A fitter loads our floor nailer by pulling back a knob on the side of the magazine; a spring then draws it forward and feeds the cleats. Design the knob.

Datum: u along the magazine from the drive axis, w up that axis, y outward. The cover's outside is at y 10. It has a 6.8 mm slot along w 42, through metal 3 mm thick; behind that is a channel 21 mm wide. A stop on the cover ends at u 36 and is 3 mm high, between w 46.4 and 50.6. Travel is 195 mm.

The knob carries a coiled spring, 14 mm across and 9.5 mm wide, centred on w 56. Its band, 0.15 mm thick, lies on the cover and pulls with 6.6 N. In the channel the knob holds a spring-steel finger, 16 mm wide and 0.38 mm thick, with two holes 20 mm apart for 2.9 x 6.5 tapping screws. Sawdust gets everywhere. 4,000 a year.

The knob needs a spring pocket, two pegs and a comfortable grip in one light piece, so it is injection moulded in PA6-GF30, stiff enough for thin pegs and for threads cut by the screws.

It is 30 mm long, 30.5 mm high and 17.7 mm deep, with side walls of 2 mm, and pockets from both sides keep thick lumps out of the moulding. One pocket holds the coil, open toward the cover. The underside rides at y 10.3: the 0.3 mm gap lets the spring's band pass beneath.

Two 6.4 mm pegs go through the slot with 0.2 mm a side, and being 20 mm apart they keep the knob from twisting. A 2 mm web ties them together. They end at y 6.75, so the finger screwed to them stays 0.25 mm off the cover and cannot clamp it. The blind 2.3 mm holes take the tapping screws. The front wall meets the stop at u 36.

The model, in CadQuery:

```python
"""Pusher."""

import cadquery as cq

RACE_W = 42
RACE_Y = 7
RUN_B = 6.8
KNOB_U = 36
KNOB_L = 30
KNOB_W = (33, 63.5)
KNOB_Y = (10.3, 28)
KNOB_WALL = 2
KNOB_SCREWS = (5, 25)
PEG_D = RUN_B - 0.4
SPRING_W = 56
SPRING_B = 9.5
COIL_D = 14


def side_view(y=0):
    """The XZ plane at y; its normal points to the viewer."""
    return cq.Workplane("XZ", origin=(0, y, 0))


def rect(x0, x1, y0, y1, r=0):
    sketch = cq.Sketch().polygon([(x0, y0), (x1, y0), (x1, y1), (x0, y1), (x0, y0)])
    return sketch.vertices().fillet(r).reset() if r else sketch


FINGER_Y = RACE_Y - 0.25  # the finger's outer face, where the knob's pegs end

u0, u1, (w0, w1), (y0, y1), t = KNOB_U, KNOB_U + KNOB_L, KNOB_W, KNOB_Y, KNOB_WALL
spring_w0, spring_w1 = SPRING_W - SPRING_B / 2 - 0.7, SPRING_W + SPRING_B / 2 + 0.7

knob = (
    side_view(y0)
    .placeSketch(rect(u0, u1, w0, w1, 3))
    .extrude(y0 - y1, taper=1)
    .faces(">Y")
    .edges()
    .fillet(2)
)

spring_pocket = (
    side_view(y0)
    .placeSketch(rect(u0 + t, u0 + t + COIL_D + 1.2, spring_w0, spring_w1, 0.5))
    .extrude(-COIL_D - 1, taper=1)
)
side_pocket = (
    side_view(y0)
    .placeSketch(rect(u0 + COIL_D + 2 * t + 1, u1 - t, spring_w0, w1 - t, 1))
    .extrude(-COIL_D - 1, taper=1)
)
front_pocket = (
    side_view(y1)
    .placeSketch(rect(u0 + t, u1 - t, w0 + t, spring_w0 - t, 1))
    .extrude(y1 - y0 - t, taper=1)
)
knob = knob.cut(spring_pocket).cut(side_pocket).cut(front_pocket)

# ties the pegs together
tie = (
    side_view(y0)
    .placeSketch(rect(u0 + KNOB_SCREWS[0], u0 + KNOB_SCREWS[1], RACE_W - t / 2, RACE_W + t / 2))
    .extrude(y0 - FINGER_Y, taper=1)
)

screws = [(u0 + u, RACE_W) for u in KNOB_SCREWS]
pegs = side_view(FINGER_Y).pushPoints(screws).circle(PEG_D / 2).extrude(-9)
screw_holes = side_view(FINGER_Y).pushPoints(screws).circle(2.3 / 2).extrude(-7.2)

result = knob.union(tie).union(pegs).cut(screw_holes)
```
